This piece anchors the lower end of the hip cylinder to the thigh of a load-carrying exoskeleton. Datum: the hip axis, x forward, z up, y = 0 in the leg's middle.

- The cylinder's eye is 18.8 mm wide with a 10 mm end radius. It swings a few degrees on a 6 mm pin at x 55, z −309. From 14 mm above the pin the body is 37 mm across.
- The thigh bar behind is 19 mm wide. Its front face is at x 11 and may be recessed by 2 mm. In the recess's floor it has two M6 threads, 12 mm deep, at y 0, z −308 and −326.
- Between bar and piece slides the thigh sleeve, front face at x 19. Its upright slot is 12.7 mm wide at the narrowest, and open from z −290 to −354 at every setting.

The cylinder pulls with up to 4.7 kN and pushes with 5.3 kN, nearly upright. Expect rain and mud. Four are needed a year.

The load has to cross a sliding sleeve to reach the bar, so the piece is a clevis with a tongue behind it. The tongue is 11.95 mm wide and 39 mm high. It passes through the slot and sits 2 mm deep in the bar, which keys it against the upright force. The back face stops at x 19.3, so the sleeve slides with 0.3 mm to spare.

The push acts 46 mm ahead of the tongue's end: 5.3 kN × 46 mm = 244 N·m. Two M6 screws, 18 mm apart, hold that. The upper one takes 244,000 × 27 / (27² + 9²) = 8.1 kN, within a 12.9 screw's strength. Their heads lie on the clevis floor, clear of the eye.

The clevis is 29 mm wide with a 19.05 mm gap. That leaves cheeks of 5 mm, and 5,300 / (2 × 5 × 6) = 88 MPa under the pin. 7075-T6 carries this easily. It is milled from plate on both sides, then from behind for the tongue's ends and from the front for the clevis.

CAD program (CadQuery, mm):

```python
"""Hip lug."""

import math
import cadquery as cq

GAP = 19
LOBE_R = 10
PLAY = 0.05
PIN_D = 6
HIP_BASE = (55, -309)
CLEVIS_W = 29
BAR_HALF = 11
THIGH_HALF = 19
LUG_TOP, LUG_UNDER, LUG_FLOOR, LUG_SCREWS, TONGUE_W, KEYWAY = -296, -335, 29, (-308, -326), 12, 2


def make_hip_lug():
    """The hip cylinder's clevis. Its tongue passes through the sleeve and is keyed into the bar."""
    back = THIGH_HALF + 0.3
    x, z = HIP_BASE

    # headings of the two flanks that run tangent to the lobe
    lower = math.atan2(z - LUG_UNDER, x - LUG_FLOOR) - math.asin(LOBE_R / math.dist((LUG_FLOOR, LUG_UNDER), HIP_BASE))
    upper = math.atan2(LUG_TOP - z, back - x) + math.asin(LOBE_R / math.dist((back, LUG_TOP), HIP_BASE))

    lug = (
        cq.Workplane("XZ")
        .moveTo(back, LUG_UNDER)
        .lineTo(LUG_FLOOR, LUG_UNDER)
        .lineTo(x + LOBE_R * math.sin(lower), z - LOBE_R * math.cos(lower))
        .threePointArc((x + LOBE_R, z), (x + LOBE_R * math.sin(upper), z - LOBE_R * math.cos(upper)))
        .lineTo(back, LUG_TOP)
        .close()
        .extrude(CLEVIS_W / 2, both=True)
        .edges(cq.selectors.NearestToPointSelector((LUG_FLOOR, 0, LUG_UNDER)))
        .fillet(8)
    )

    middle = (LUG_TOP + LUG_UNDER) / 2
    gap = (
        cq.Workplane("YZ", origin=(LUG_FLOOR, 0, middle))
        .rect(GAP + PLAY, LUG_TOP - LUG_UNDER)
        .extrude(x + LOBE_R - LUG_FLOOR)
    )
    tongue = (
        cq.Workplane("YZ", origin=(BAR_HALF - KEYWAY, 0, middle))
        .slot2D(LUG_TOP - LUG_UNDER - PLAY, TONGUE_W - PLAY, 90)
        .extrude(back - BAR_HALF + KEYWAY)
    )
    screws = (
        cq.Workplane("YZ", origin=(BAR_HALF - KEYWAY, 0, 0))
        .pushPoints([(0, height) for height in LUG_SCREWS])
        .circle(6.6 / 2)
        .extrude(LUG_FLOOR - BAR_HALF + KEYWAY)
    )

    return (
        lug.cut(gap)
        .union(tongue)
        .cut(screws)
        .copyWorkplane(cq.Workplane("ZX", origin=(x, CLEVIS_W / 2, z)))
        .pushPoints([(0, 0)])
        .cskHole(PIN_D, PIN_D + 0.6, 90)
    )


result = make_hip_lug()
```
